A busway box with its switch closed must be neither hung nor taken down. A slide on top of the box does this through a slot in the busway outlet. Positions: right of centre / from line end; heights above the box top, in mm.

- Track: level, 4.5 up, from 57 to 79 right.
- Drive: two M5 screws from below, at 69.5/107 and 69.5/158 with the switch ON. At OFF they stand 7.6 nearer the line end. Nothing can be held from above.
- Outlet slot: free from 45 to 50 right and from 90 to 121. The sheet around it lies within 73 to 83 up.
- At OFF the slide must pass the slot; at ON, reach 5 past its far end, above the sheet.
- The contact housing, its top 2.5 up, reaches 53.5 right.

With the hooks loosened it may have to hold the box, 235 N. 1,500 a year; dry, indoors.

The slide has to lock in both directions: a box at ON may not go up into the outlet, nor come down out of it. An upright flag with a notch in its edge does both. It is part of one 3 mm S355 sheet, laser-cut, folded once, tumbled and powder coated yellow.

At OFF the flag lies between 90.4 and 120.4 mm, inside the slot. At ON its nose reaches 128 mm, 7 mm past the slot's end. A hung box is then held by the nose above the sheet, and a box not yet hung strikes the sheet with it. The notch, from 72.5 to 84 mm up, takes the sheet's edge.

The runner is 83 x 17 mm and spans both screws, 51 mm apart. Clinch nuts in its 6.4 mm holes take them from below. From the runner a level leg, 26.5 mm wide, crosses the contact housing with 2 mm beneath it and folds up into the flag.

CAD program (build123d, mm):

```python
"""Interlock slide, drawn at ON: x to the right of centre, y from the line end. The box top is at z = 205, so heights above it are z - 205."""

from build123d import *

GUARD = 2
BRACKET = 2.5
LEVER = 3
CLINCH5 = 6.4
TOP = 205
DECK_TOP = TOP + BRACKET
SLIDE_Z = DECK_TOP + GUARD
SLIDE_SCREWS = [(69.5, 107), (69.5, 158)]


def level(z):
    return Plane.XY.offset(z)


def front(y):
    return Plane.XZ.offset(-y)


def side(x):
    return Plane.YZ.offset(x)


def outline(*corners):
    """A polygon in the sketch that is being drawn; a corner is (u, v) or (u, v, radius)."""
    with BuildSketch() as polygon:
        with BuildLine():
            Polyline([corner[:2] for corner in corners], close=True)
        make_face()
        for u, v, radius in (corner for corner in corners if len(corner) == 3):
            fillet(polygon.vertices().sort_by_distance((u, v, 0))[0], radius)
    add(polygon.sketch)


def plate(plane, thick, *corners, mode=Mode.ADD):
    with BuildSketch(plane) as face:
        outline(*corners)
    extrude(face.sketch, thick, dir=plane.z_dir, mode=mode)


def fold(plane, wide, thick, *points, radius=None):
    """Extrudes a bent section. The metal lies left of the points; bends have a radius of one thickness if none is given."""
    inner, path = radius or thick, [Vector(point) for point in points]
    lefts = [Vector(0, 0, 1).cross(b - a).normalized() for a, b in zip(path, path[1:])]
    near, far = [], []
    for p, a, b in zip(path, lefts[:1] + lefts, lefts + lefts[-1:]):
        q, turn = p + (a + b) * (thick / (1 + a.dot(b))), a.cross(b).Z
        near.append((p.X, p.Y, inner + thick * (turn > 0))[:2 if a is b else 3])
        far.append((q.X, q.Y, inner + thick * (turn < 0))[:2 if a is b else 3])
    plate(plane, wide, *near, *reversed(far))


def pads(plane, high, size, *points, taper=0, mode=Mode.ADD):
    """Extrudes a circle (diameter) or a rounded rectangle (wide, long, radius) at each point."""
    with BuildSketch(plane) as faces, Locations(*points):
        RectangleRounded(*size) if isinstance(size, tuple) else Circle(size / 2)
    extrude(faces.sketch, high, taper=taper, mode=mode)


def holes(plane, size, *points, reach=6):
    """Cuts through the sheet that lies within reach of the plane."""
    pads(plane.offset(-reach), 2 * reach, size, *points, mode=Mode.SUBTRACT)


x, near, far = 46, 98, 124.5
with BuildPart() as slide:
    fold(front(far), far - near, LEVER, (x, 230), (x, SLIDE_Z), (70, SLIDE_Z))
    plate(level(SLIDE_Z), LEVER, (62, 85, 3), (79, 85, 5), (79, 168, 3), (62, 168, 3))
    plate(side(x), LEVER, (near, 225), (far, 225), (far, 277.5, 1), (114.5, 277.5, 1), (114.5, 289, 1), (128, 289, 1), (128, 304, 3),
          (103, 304, 2), (103, 280.5, 1), (near, 278.5, 1))
    holes(level(SLIDE_Z), CLINCH5, *SLIDE_SCREWS)

result = slide.part
```
